A rubber loop isolates a microphone from its stand. Inside the loop, a stiff piece presses the band against the part outside it and carries the threads for that part's screws. The datum is the middle of the band's inner face, in mm.

- Band: 3.8 thick, 26 wide, 39 long outside at its shorter flat, counted to the corners before rounding, which leaves 34 flat; it bends up softly at both ends. It has 4.2 holes at 12.5 to each side.
- Threads: two self-clinching M3 standoffs, 4.2 in body and 5 long in all, with 4.8 hexagon heads 0.9 high. They pass through the band and stop the screws from crushing it.
- The heads must end flush inside; only 12.4 is free between opposite bands.
- Load: the squeezed rubber pushes back with 220 N for each screw, 440 N in all, spread over the piece.
- Two per stand, so 400 a year.

The piece is a small beam: rubber pushes along its length and two screws hold it 25 mm apart. A flat steel plate does this, and laser cutting needs no tool at 400 a year.

The outline is 37 mm by 20 mm, which stays 3 mm inside the band's sides. It is 3 mm longer than the shorter flat, so each end reaches 1.5 mm into the bend and presses about 0.3 mm deeper into the rubber there. Corners of 2 mm radius keep it from cutting the rubber, but they round the outline only: square edges toward the band would press in 0.4 mm at the ends and could cut it. These edges are therefore rounded by 0.3 mm after cutting, before the holes are drilled, since the holes' own edges must stay sharp for clinching.

With 440 N spread over 37 mm, the bending moment at mid-span is about 715 N mm. At 1.5 mm thick that gives 715 / 7.5 = 95 MPa, well below the yield of 235 MPa. The thickness also suits the clinching: the heads sink 0.9 mm and leave 0.6 mm of steel under them. S235 is soft enough to flow into the standoffs' grooves.

The two 4.2 mm holes are drilled and reamed after cutting, because clinching wants a close, clean hole.

CAD program (CadQuery, mm):

```python
"""Clamp plate, as formed by clinching. The heads end flush with z = 0; the band lies on the other face, so the brief's datum is at z = 1.5."""

import math

import cadquery as cq

SLIP = 0.1  # the small end of each swell is so much wider than the hole
PLATE_L, PLATE_W, PLATE_T, PLATE_CORNER = 37, 20, 1.5, 2
PLATE_SCREW_AT = 12.5
PLATE_EDGE = 0.3  # rounds the outer edges toward the band, which would cut the rubber if square
STANDOFF_D = 4.2  # clinched in the plates: the screws tighten on them, not on the rubber
STANDOFF_HEX = 4.8
STANDOFF_HEAD = 0.9
PLATE_SWELL = (9, 0.25)  # the metal that each head pushes aside, with what fills the standoff's groove


def plate_blank():
    """The clamp plate before its standoffs are clinched in."""
    return (
        cq.Workplane("XY")
        .box(PLATE_L, PLATE_W, PLATE_T, centered=(True, True, False))
        .edges("|Z")
        .fillet(PLATE_CORNER)
        .faces(">Z")
        .edges()
        .fillet(PLATE_EDGE)
    )


swell = (
    cq.Workplane("XZ")
    .polyline(
        [
            (0, PLATE_T),
            (PLATE_SWELL[0] / 2, PLATE_T),
            ((STANDOFF_D + SLIP) / 2, PLATE_T + PLATE_SWELL[1]),
            (0, PLATE_T + PLATE_SWELL[1]),
        ]
    )
    .close()
    .revolve(360, (0, 0, 0), (0, 1, 0))
)

holes = (
    cq.Workplane("XY")
    .rarray(2 * PLATE_SCREW_AT, 1, 2, 1)
    .circle(STANDOFF_D / 2)
    .extrude(PLATE_T + 2 * PLATE_SWELL[1])
)

# where the standoffs' heads sink in
heads = (
    cq.Workplane("XY")
    .rarray(2 * PLATE_SCREW_AT, 1, 2, 1)
    .polygon(6, STANDOFF_HEX / math.cos(math.pi / 6))
    .extrude(STANDOFF_HEAD)
)

plate = (
    plate_blank()
    .union(swell.translate((-PLATE_SCREW_AT, 0, 0)))
    .union(swell.translate((PLATE_SCREW_AT, 0, 0)))
    .cut(holes)
    .cut(heads)
)

result = plate
```
